- A trim cap for the side of a humanoid robot's pelvis. It covers a bare pad on the rim, where people see it and brush against it.
- It sits on a flat oval pad, 40 × 32 mm. Above the pad, the rim leaves an oval of 36.6 × 28.6 mm free for it.
- The pad faces outward, forward and slightly up.
- No load except a touch of the hand. Indoor use.
- It should look warm and slightly yellow beside clear covers, with no edge that catches a sleeve.
- Two a year, one for each side.

The pad fixes only the footprint, so I make the base an oval of 36 × 28 mm, which leaves 0.3 mm all round in the free space. From there the cap rises as half an ellipsoid to about 13 mm, so a sleeve slides over it.

Two pieces justify no mould. I print them in resin, which gives a smooth surface and takes a yellow tint. The inside is hollow and open below, so liquid resin drains out and no closed volume remains. The wall is about 2 to 3 mm, stiff enough for a knock. The rim is flat and lies on the pad, where glue holds it. With no load to carry, screws would only spoil the surface. The same piece fits both sides, because the oval is symmetric.

CAD program (build123d, mm):

```python
"""Side dome."""

import math
from bisect import bisect
from functools import cache
from itertools import accumulate, pairwise
from build123d import *

DOME_PLACES = (((0, -90, 72), (0, -1, 0.25), (28, 18, 13)), ((114, -48, 102), (0.6, -0.7, 0.4), (18, 14, 13)))  # place, facing, half sizes


def rim_point(row, t):
    z, x0, x1, y0, y1, front, back, mid = row
    c, s = math.cos(t), math.sin(t)
    power, high = (back, y1 - mid) if s > 0 else (front, y0 - mid)
    return Vector((x0 + x1) / 2 + (x1 - x0) / 2 * math.copysign(abs(c) ** (2 / power), c), mid + high * (abs(s) ** (2 / power) if abs(s) > 1e-9 else 0), z)


def section(row):
    """The outline of one row, as two splines that meet on its widest line."""
    edges = []
    for half in (1, -1):
        fine = [rim_point(row, half * k * math.pi / 120) for k in range(121)]
        run = [0, *accumulate((b - a).length for a, b in pairwise(fine))]
        spots = [(bisect(run, s := run[-1] * k / 12) - 1, s) for k in range(1, 12)]
        points = [fine[0], *(fine[i] + (fine[i + 1] - fine[i]) * ((s - run[i]) / (run[i + 1] - run[i])) for i, s in spots), fine[-1]]
        edges.append(Edge.make_spline(points, [Vector(0, way * half * run[-1] / 12, 0) for way in (1, -1)], parameters=list(range(13)), scale=False))
    return Wire(edges)


@cache
def even(rows):
    """Rows at even steps, on curves that pass through the given ones and never overshoot them."""
    flat = [(*r[:5], *(r[5] if isinstance(r[5], tuple) else (r[5], r[5])), r[6] if len(r) > 6 else (r[3] + r[4]) / 2) for r in rows]
    steps = [math.hypot(b[0] - a[0], max(abs(v - u) for u, v in zip(a[1:5], b[1:5]))) for a, b in pairwise(flat)]
    rates = [[(v - u) / h for u, v in zip(a, b)] for a, b, h in zip(flat, flat[1:], steps)]
    slopes = [rates[0], *([2 * p * q / (p + q) if p * q > 0 else 0 for p, q in zip(a, b)] for a, b in pairwise(rates)), rates[-1]]
    out, count = [], min(max(round(sum(steps) / 11), 12), 26)
    for i in range(count):
        s, k = i * sum(steps) / (count - 1), 0
        while k < len(steps) - 1 and s > steps[k]:
            s, k = s - steps[k], k + 1
        t, h = s / steps[k], steps[k]
        out.append(tuple((1 + 2 * t) * (1 - t) ** 2 * a + t * (1 - t) ** 2 * h * p + t * t * (3 - 2 * t) * b + t * t * (t - 1) * h * q
                         for a, b, p, q in zip(flat[k], flat[k + 1], slopes[k], slopes[k + 1])))
    return out


def grown(rows, by):
    """The rows moved out (or in) along the skin's normal."""
    out = []
    for k, row in enumerate(rows):
        below, above = rows[max(k - 1, 0)], rows[min(k + 1, len(rows) - 1)]
        leans = [math.atan2((above[i] - below[i]) * (-1) ** i, above[0] - below[0]) for i in range(1, 5)]
        rise = -by * sum(map(math.sin, leans)) / 4
        new = (row[0] + rise, *(row[i] + (-1) ** i * (by + rise * math.sin(a)) / math.cos(a) for i, a in zip(range(1, 5), leans)), *row[5:])
        if min(new[2] - new[1], 2 * (new[4] - new[7]), 2 * (new[7] - new[3])) > 4 and (not out or new[0] > out[-1][0] + 0.5):
            out.append(new)
    return out


@cache
def lofted(rows, grow):
    return Solid.make_loft([section(row) for row in (grown(even(rows), grow) if grow else even(rows))])


def skin(rows, grow=0):
    """The smooth solid through the rows, or one parallel to it."""
    return lofted(tuple(rows), grow)


size = DOME_PLACES[1][2]

a, b, high = size
rows = [(high * math.sin(t), -a * math.cos(t), a * math.cos(t), -b * math.cos(t), b * math.cos(t), 2) for t in map(math.radians, (0, 25, 50, 70, 82))]
with BuildPart() as dome:
    add(skin(rows))
    add(skin([(z * 0.8 - 0.5, *(v * 0.84 for v in r), n) for z, *r, n in rows]), mode=Mode.SUBTRACT)

result = dome.part
```
